- Collects the positive leads of four battery modules in a drone and takes their current to the main fuse.
- Datum: the fuse's M6 bolt, on an insulating post; x across, y to the rear.
- Leads: four stripped ends, each for a 4.5 mm hole, at y = 62 and x = −5, 21, 47 and 73. They come up from below and are soldered.
- Second insulating post, M6: x = 47, y = 38, its top level with the first.
- Another live conductor has its edge at y = 73. Keep at least 5 mm of air to it.
- Bolts carry 14 mm spring washers.
- Current: 266 A steady, 760 A for a few seconds.
- Vibration from the rotors; damp air, no fan.
- 12 a year.

At 266 A the bar must stay cool without a fan, and its solder joints must not carry its weight. Copper, 4 mm thick and 20 mm wide, gives 80 mm²: 3.3 A/mm² in steady use and 9.5 A/mm² for the short peak. Aluminium would need more section and doesn't solder readily.

The shape is a flat L. One limb takes the four leads and the other runs to the fuse, so there is no bend and no extra joint. A 16 mm wide tab reaches the second post; with two bolted points, vibration doesn't work the solder. The tab leaves 1 mm round a 14 mm washer.

The rear edge stops at y = 67, which leaves 6 mm of air to the next conductor. Laser cutting makes the outline, the 6.6 mm bolt holes and the 4.5 mm lead holes in one go. The bar is then tumbled to take off burrs and tinned, for soldering and against damp.

CAD program (CadQuery, mm):

```python
"""Battery bar. The origin lies on the underside, where the centre lines of the two limbs cross: 57 mm behind the fuse's bolt."""

import cadquery as cq

CLEAR = {3: 3.4, 4: 4.5, 5: 5.5, 6: 6.6}
LEAD_Y, LEAD_X = 202, (20, 46, 72, 98)
BAR_T = 4
BAR_W = 20
BAR_EAR = 8
BAR_GAP = 6
SOLDER_D = 4.5
SOLDER_OUT = 8
BANK_Y = LEAD_Y - (BAR_GAP + BAR_W) / 2
BAR_X = 25
BANK_L = 105
BANK_TAB = (72, 170)
FUSE_Y = (132, 76)

post = FUSE_Y[0] - BANK_Y

half, reach, end, x, y = BAR_W / 2, BANK_L - BAR_X, post - BAR_EAR, BANK_TAB[0] - BAR_X, BANK_TAB[1] - BANK_Y
tab = [(x + BAR_EAR, -half), (x + BAR_EAR, y - BAR_EAR), (x - BAR_EAR, y - BAR_EAR), (x - BAR_EAR, -half)]
corners = [(-half, half), (reach, half), (reach, -half), *tab, (half, -half), (half, end), (-half, end)]

# The two inner corners where the tab meets the bar
tab_roots = cq.selectors.BoxSelector(
    (x - BAR_EAR - 1, -half - 1, -1), (x + BAR_EAR + 1, -half + 1, BAR_T + 1)
)

bar = (
    cq.Workplane("XY")
    .polyline(corners)
    .close()
    .extrude(BAR_T)
    .edges(cq.selectors.StringSyntaxSelector("|Z") - tab_roots)
    .fillet(4)
    .edges(tab_roots)
    .fillet(3)
)

# Bolt holes, and holes that the battery leads are soldered into.
result = (
    bar.faces(">Z")
    .workplane(origin=(0, 0, BAR_T))
    .pushPoints([(x, y), (0, post)])
    .hole(CLEAR[6])
    .faces(">Z")
    .workplane(origin=(0, 0, BAR_T))
    .pushPoints([(at - BAR_X, LEAD_Y - SOLDER_OUT - BANK_Y) for at in LEAD_X])
    .hole(SOLDER_D)
)
```
